- Turned 90 degrees by the door handle, it pulls a cabinet door shut and drives two lock rods.
- Datum: handle spindle, 8 mm square, its end tapped M6.
- Rods pivot on 8 mm shoulders, 6.2 long, 25 from the spindle on opposite sides.
- Locked, it bears on a wedge 8 wide, centred 46 to the left, with 165 N square to its face.
- Locked, it also holds a switch roller 56 to the left, at 10 above the spindle's axis.
- Unlocked, nothing may reach more than 38 to the left, or the door cannot open.
- Rods: 110 N each at their tips. Damp air, hand speed.
- One per cabinet, 200 a year.

Three jobs on one spindle give a flat tee: two arms for the rods and a tongue for the wedge and the switch. It is laser cut from 6 mm S235 and zinc plated.

The tongue is 20 mm wide, so its upper edge holds the roller 10 mm above the axis, and 64 mm long, to pass both wedge and roller. Unlocked it points down, and the arms reach only 35 mm sideways.

At the tongue's root the wedge's push acts 36 mm away: 165 x 36 / 108 mm³ = 55 MPa, well inside S235.

The running face is ground to leave 5.7 mm, so that the 6.2 mm shoulders keep 0.5 mm of play. A 20-degree ramp, 1 mm deep, is ground on the tip, which meets the wedge first. The square hole has 0.2 mm of play on the spindle.

The part in OpenSCAD (millimetres):

```openscad
// Lock cam. A tongue for the striker, and two arms that drive the rods.

$fn = 96;

CORNER_R = 4;
PIVOT_HOLE = 8.3;
SQUARE = 8;
SQUARE_PLAY = 0.2;
CAM_L = 64;
CAM_W = 20;
CAM_T = 5.7;
CAM_LEAD = 1;
CAM_RAMP = 20;
CAM_CRANK = 25;  // from the spindle to each rod's pivot

eps = 0.01;

// The corners of what grinding takes off an upper edge at the origin; the ramp rises toward +x.
function ramp(lead, angle) = [
    [-eps, eps],
    [-eps, -lead - eps * tan(angle)],
    [(lead + eps) / tan(angle), eps]
];

// Rounds the outer and the inner corners of a profile.
module fillet(r) {
    offset(r = r) offset(delta = -r)
        offset(r = -r) offset(delta = r)
            children();
}

module outline() {
    difference() {
        fillet(CORNER_R) {
            square([2 * CAM_CRANK + CAM_W, CAM_W], center = true);
            translate([-CAM_W / 2, -CAM_L]) square([CAM_W, CAM_L]);
        }
        square(SQUARE + SQUARE_PLAY, center = true);
        for (x = [-CAM_CRANK, CAM_CRANK])
            translate([x, 0]) circle(d = PIVOT_HOLE);
    }
}

module cam() {
    difference() {
        linear_extrude(CAM_T) outline();
        // its tip meets the striker first
        translate([0, -CAM_L, CAM_T])
            rotate([90, 0, 90])
                linear_extrude(2 * CAM_W, center = true)
                    polygon(ramp(CAM_LEAD, CAM_RAMP));
    }
}

cam();
```
